- Large wheel of a 6:1 reduction between a small motor and a quadcopter's propeller. It delivers 5.1 mN m at 6,000 rpm.
- Datum: the wheel's underside, z 0, on its axis.
- Pinion: nylon, 9 teeth, module 0.3, 20° pressure angle, profile shift +0.35, tip diameter 3.42 mm, teeth thinned by 0.025 mm. It spans z -0.6 to 2.6.
- Centre distance: 9.45 mm, which may be out by 0.1 mm either way.
- Shaft: steel, 2.1 mm knurl up to z 2.4, with a 3.2 mm head below z 0. The wheel is pressed on from above.
- A fixed bronze bush, 4 mm outside, starts at z 3.2. The wheel may rise 0.5 mm, then runs against it and takes 0.47 N.
- A cover with a 17.2 mm hole must pass over the wheel.
- Runs dry and exposed to dust. 400,000 a year.

Six times nine gives 54 teeth. Acetal runs dry against the nylon pinion and against bronze, and moulding makes all the teeth in one insert.

The pinion's shift of +0.35 is matched by -0.35 here, which keeps the centre distance at 9.45 mm. The tip diameter becomes 16.6 mm, so the cover passes with 0.3 mm all round. I thin the teeth by 0.065 mm. With the pinion's share that makes 0.09 mm of backlash, and a centre distance 0.1 mm short takes 2 x 0.1 x tan 20° = 0.073 mm of it.

The teeth are 2 mm wide and stay within the pinion when the wheel rises. Inside the rim the web is only 1 mm thick and has six 2.4 mm holes to save weight. The hub ends at z 2.7, which leaves the 0.5 mm of rise. Its 2.0 mm bore grips the knurl, with a lead-in at the underside, where the knurl enters.

The model, in CadQuery:

```python
"""Main gear."""

import math
import cadquery as cq

DRAFT = 0.6  # degrees, on the hub and the recess inside the rim; the bore is plain
SLOPE = math.tan(math.radians(DRAFT))
MODULE = 0.3
GEAR_TEETH = 54
SHIFT = 0.35
DEDENDUM = 1.4
GEAR_THINNING = 0.065
GEAR_FACE = 2
GEAR_HUB = 2.7
SHAFT_SEAT = 2.1
BUSH_D = 4
KNURL_GRIP = 0.1  # of the main gear's bore on the shaft's knurl


def post(d, end, root, slope=SLOPE):
    """An upright boss or core pin, d across at its free end and wider toward its root."""
    wide = d + 2 * slope * abs(root - end)
    low, high = (d, wide) if end < root else (wide, d)
    return cq.Solid.makeCone(low / 2, high / 2, abs(root - end), cq.Vector(0, 0, min(end, root)))


def teeth(count, shift, addendum, thinning):
    """The outline of an involute wheel of 20 degrees, with a tooth on +x."""
    pressure, pitch = math.radians(20), MODULE * count / 2
    base, root, tip = pitch * math.cos(pressure), pitch - MODULE * (DEDENDUM - shift), pitch + MODULE * (addendum + shift)

    def flank(r, side, turn):
        roll = math.acos(base / max(r, base))
        half = (MODULE * (math.pi / 2 + 2 * shift * math.tan(pressure)) - thinning) / (2 * pitch) + math.tan(pressure) - pressure - math.tan(roll) + roll
        return r * math.cos(turn + side * half), r * math.sin(turn + side * half)

    middle, step = (base + tip) / 2, 2 * math.pi / count
    wheel = cq.Workplane("XY").moveTo(*flank(root, -1, 0))
    for k in range(count):
        turn = k * step
        if k:
            wheel = wheel.lineTo(*flank(root, -1, turn))
        wheel = (
            wheel.lineTo(*flank(base, -1, turn))
            .threePointArc(flank(middle, -1, turn), flank(tip, -1, turn))
            .lineTo(*flank(tip, 1, turn))
            .threePointArc(flank(middle, 1, turn), flank(base, 1, turn))
            .lineTo(*flank(root, 1, turn))
        )
    return wheel.close()


holes = cq.Workplane("XY").polarArray(4.35, 0, 360, 6).circle(1.2).extrude(GEAR_FACE)
bore = cq.Workplane("XY").workplane(offset=-1).circle((SHAFT_SEAT - KNURL_GRIP) / 2).extrude(GEAR_HUB + 2)

result = (
    teeth(GEAR_TEETH, -SHIFT, 1, GEAR_THINNING)
    .extrude(GEAR_FACE)
    .cut(post(13.2, 1, GEAR_FACE + 1))
    .union(cq.Workplane(obj=post(BUSH_D, GEAR_HUB, 0.5)))
    .cut(holes)
    .cut(bore)
    .cut(post(SHAFT_SEAT - 0.15, 0.3, 0, 0.7))
)
```
